Four pillars carry a motor drive above the floor of an instrument's base. Two of them also hold an upright sheet with the power supply. Datum: the floor, on the pillar's own axis.

- Floor at 0, with an M5 screw coming up on the axis, 11 mm into the pillar.
- Drive plate's underside at 130 mm, with an M5 screw coming down on the axis, 12 mm into the pillar.
- The sheet's back lies 6 mm from the axis; M4 screws enter there at heights 66 and 91 mm, 9.5 mm deep.
- The pillars stand about 65 mm from the drive's centre. If the turning head jams, they share 35 N m.
- At 3 N m of wind torque the drive may twist by 0.03° at most.
- Dry interior; 120 pillars a year, all alike.

The sheet needs a flat face 6 mm from the axis, and 12 mm square 6061-T6 bar has one as it comes. So the pillar is sawn, faced to 130 mm and tapped, with no milling along its length.

A jam puts 35/(4 × 0.065) = 135 N on each pillar. Held at both ends, it bends with 135 × 130/2 = 8,800 N mm; across the 12 mm section's diagonal that is about 43 MPa, low for this alloy. At 3 N m the top moves by about 0.018 mm, which twists the drive by 0.016°.

Both ends have M5 threads 15 mm deep, longer than either screw reaches. The two M4 holes go right through, so the taps and chips have a way out. All four pillars get them, though only two need them: one part number is simpler than two.

CAD program (CadQuery, mm):

```python
"""Azimuth pillar."""

import cadquery as cq

PITCH = {2: 0.4, 2.5: 0.45, 3: 0.5, 4: 0.7, 5: 0.8}
BASE_FLOOR = 29
AZ_DRIVE_Z = 167
DRIVE_T, PILLAR_W = 8, 12
CHASSIS_BOLT_Z = (95, 120)


def tap(body, face, m, depth):
    """A blind thread, drilled two pitches deeper."""
    body = body.faces(face).workplane(origin=(0, 0, 0)).hole(m, depth)
    return body.faces(face).workplane(origin=(0, 0, 0)).hole(m - PITCH[m], depth + 2 * PITCH[m])


AZ_PILLAR_L, PILLAR_THREAD = AZ_DRIVE_Z - DRIVE_T - BASE_FLOOR, 15

pillar = cq.Workplane("XY").box(PILLAR_W, PILLAR_W, AZ_PILLAR_L, centered=(True, True, False))
pillar = tap(pillar, ">Z", 5, PILLAR_THREAD)
pillar = tap(pillar, "<Z", 5, PILLAR_THREAD)
pillar = (
    pillar.faces("<X")
    .workplane(origin=(0, 0, 0))
    .pushPoints([(0, z - BASE_FLOOR) for z in CHASSIS_BOLT_Z])
    .hole(4)
)

result = pillar
```
